- Takes the drive from a small gearmotor to the wheels of a rover. One for each motor, two a year.
- Motor output: a cross axle end, 4.78 mm across, ribs 1.84 mm, 7.8 mm long. 350 rpm free, 0.055 N m stalled, both directions.
- Driven gear: 40 teeth, module 1, 20 degrees, 41.6 mm over the tips, face 3.8 mm wide. Its axis is 26 mm away, and its middle plane is 4.1 mm from the motor's face.
- A tyre turns 9 mm from the motor's face and overlaps the pinion when seen along the axis.
- It is pushed on by hand and must stay on by friction.
- Dry running, indoors.

A centre distance of 26 mm and 40 teeth leave 12 for the pinion. At stall the tooth force is 0.055 / 0.006 = 9.2 N. A 12-tooth wheel has thin roots, and over the 3.8 mm of common face the stress is about 10 MPa, which PA12 takes.

The piece is sintered with its axis upright. It is 7.8 mm wide, to use the whole axle end and to stay clear of the tyre. The teeth are bevelled toward both faces. They keep their full height over the middle 3.6 mm, so almost nothing of the mesh is lost.

From the bore to the tooth roots there are only 2.4 mm. A slit long enough to let the bore spring would weaken them, so the bore is closed. It is meant to grip the tips of the ribs by 0.06 mm, with 0.06 mm of play at its flanks, and each mouth has a lead-in of 0.3 mm. A ring-shaped recess 0.8 mm deep lies round the bore at each face.

A sintered bore can come out about 0.1 mm too wide or too narrow, which is more than the 0.06 mm of grip: with only one size of bore, the pinion may slide off toward the tyre, or not go on by hand. So the bore is drawn in five sizes, from 4.62 to 4.82 mm over the tips and from 1.80 to 2.00 mm between the flanks, in steps of 0.05 mm. With an error of up to 0.1 mm, one of them comes out within 0.025 mm of the middle size, and grips by 0.035 to 0.085 mm. The program builds each size as a piece of its own, in the list `sizes`, and its result is the middle one. Two of each are sintered together. The ten look alike, so each is tried on the axle end, and for each motor one that goes on by hand and holds is kept.

The part in CadQuery (millimetres):

```python
"""Pinion, in five sizes of bore. Twelve teeth, bevelled toward both faces. Axis Z, origin in its middle, 4.1 mm from the motor's face."""

from math import acos, cos, degrees, pi, radians, sin, tan
import cadquery as cq

PITCH = 8.0
GAP = 0.2  # between neighbours
WIDTH = PITCH - GAP
LEAD_IN = 0.3
AXLE_D = 4.78
AXLE_RIB = 1.84
BORE_GRIP = 0.06
BORE_PLAY = 0.06
BORE_STEPS = (-0.10, -0.05, 0, 0.05, 0.10)  # a sintered bore can come out about 0.1 off: the one that fits is chosen on the axle
BUSH_D = 7.4
BUSH_WAIST = 6.5
MODULE, PRESSURE_ANGLE, ADDENDUM, DEDENDUM, THINNING = 1.0, 20, 0.8, 1.2, 0.12
PINION_TEETH = 12
BEVEL_LAND, BEVEL_DROP, PINION_RECESS = 3.0, 1.4, 0.8


def polar(radius, angle):
    return radius * cos(radians(angle)), radius * sin(radians(angle))


def turned(*points):
    """The solid that an outline of (radius, z) points sweeps about Z."""
    return cq.Workplane("XZ").polyline(points).close().revolve(360, (0, 0, 0), (0, 1, 0))


def cross_way(*levels, grip=BORE_GRIP):
    """The room for a cross axle along Z, through levels of (z, how much wider each side is than where it grips)."""
    flank = [((AXLE_RIB + BORE_PLAY) / 2 + wider, z) for z, wider in levels]
    slot = (
        cq.Workplane("XZ")
        .workplane(offset=-PITCH / 2)
        .polyline(flank + [(-x, z) for x, z in reversed(flank)])
        .close()
        .extrude(PITCH)
    )
    envelope = turned((0, levels[0][0]), *[((AXLE_D - grip) / 2 + wider, z) for z, wider in levels], (0, levels[-1][0]))
    return slot.union(slot.rotate((0, 0, 0), (0, 0, 1), 90)).intersect(envelope)


def cross_bore(low, high, wider):
    """A cross bore with a lead-in at each face, and each side so much wider."""
    return cross_way((low, wider + LEAD_IN), (low + LEAD_IN, wider), (high - LEAD_IN, wider), (high, wider + LEAD_IN))


def teeth(count, width):
    """An involute wheel, with a tooth on +X and its middle at the origin."""
    angle = radians(PRESSURE_ANGLE)
    pitch = MODULE * count / 2
    base, tip, root = pitch * cos(angle), pitch + MODULE * ADDENDUM, pitch - MODULE * DEDENDUM
    start = max(base, root) if base - root > 0.1 * MODULE else root

    def flank(radius, side, middle):
        roll = acos(min(base / radius, 1))
        half = (pi / 2 - THINNING) / count + tan(angle) - angle - tan(roll) + roll
        return polar(radius, middle + side * degrees(half))

    outline = cq.Workplane("XY", origin=(0, 0, -width / 2)).moveTo(*flank(root, -1, 0))
    for k in range(count):
        middle = 360 * k / count
        if k > 0:
            outline = outline.lineTo(*flank(root, -1, middle))
        if start > root:
            outline = outline.lineTo(*flank(start, -1, middle))
        outline = (
            outline.threePointArc(flank((start + tip) / 2, -1, middle), flank(tip, -1, middle))
            .lineTo(*flank(tip, 1, middle))
            .threePointArc(flank((start + tip) / 2, 1, middle), flank(start, 1, middle))
        )
        if start > root:
            outline = outline.lineTo(*flank(root, 1, middle))
    return outline.close().extrude(width)


tip = MODULE * (PINION_TEETH / 2 + ADDENDUM)
half = [(tip + GAP, BEVEL_LAND / 2 - GAP), (tip - 0.4, WIDTH / 2 - 1.1), (tip - BEVEL_DROP, WIDTH / 2), (0, WIDTH / 2)]
recess = cq.Workplane("XY").cylinder(2 * PINION_RECESS, BUSH_D / 2)
part = (
    teeth(PINION_TEETH, WIDTH)
    .intersect(turned(*half, *[(r, -z) for r, z in reversed(half)]))
    .cut(recess.translate((0, 0, WIDTH / 2)))
    .cut(recess.translate((0, 0, -WIDTH / 2)))
    .union(cq.Workplane("XY").cylinder(WIDTH, BUSH_WAIST / 2 - 0.1))
)

# from the narrowest bore to the widest; two of each are sintered
sizes = [part.cut(cross_bore(-WIDTH / 2, WIDTH / 2, change / 2)) for change in BORE_STEPS]

result = sizes[2]  # the middle size
```
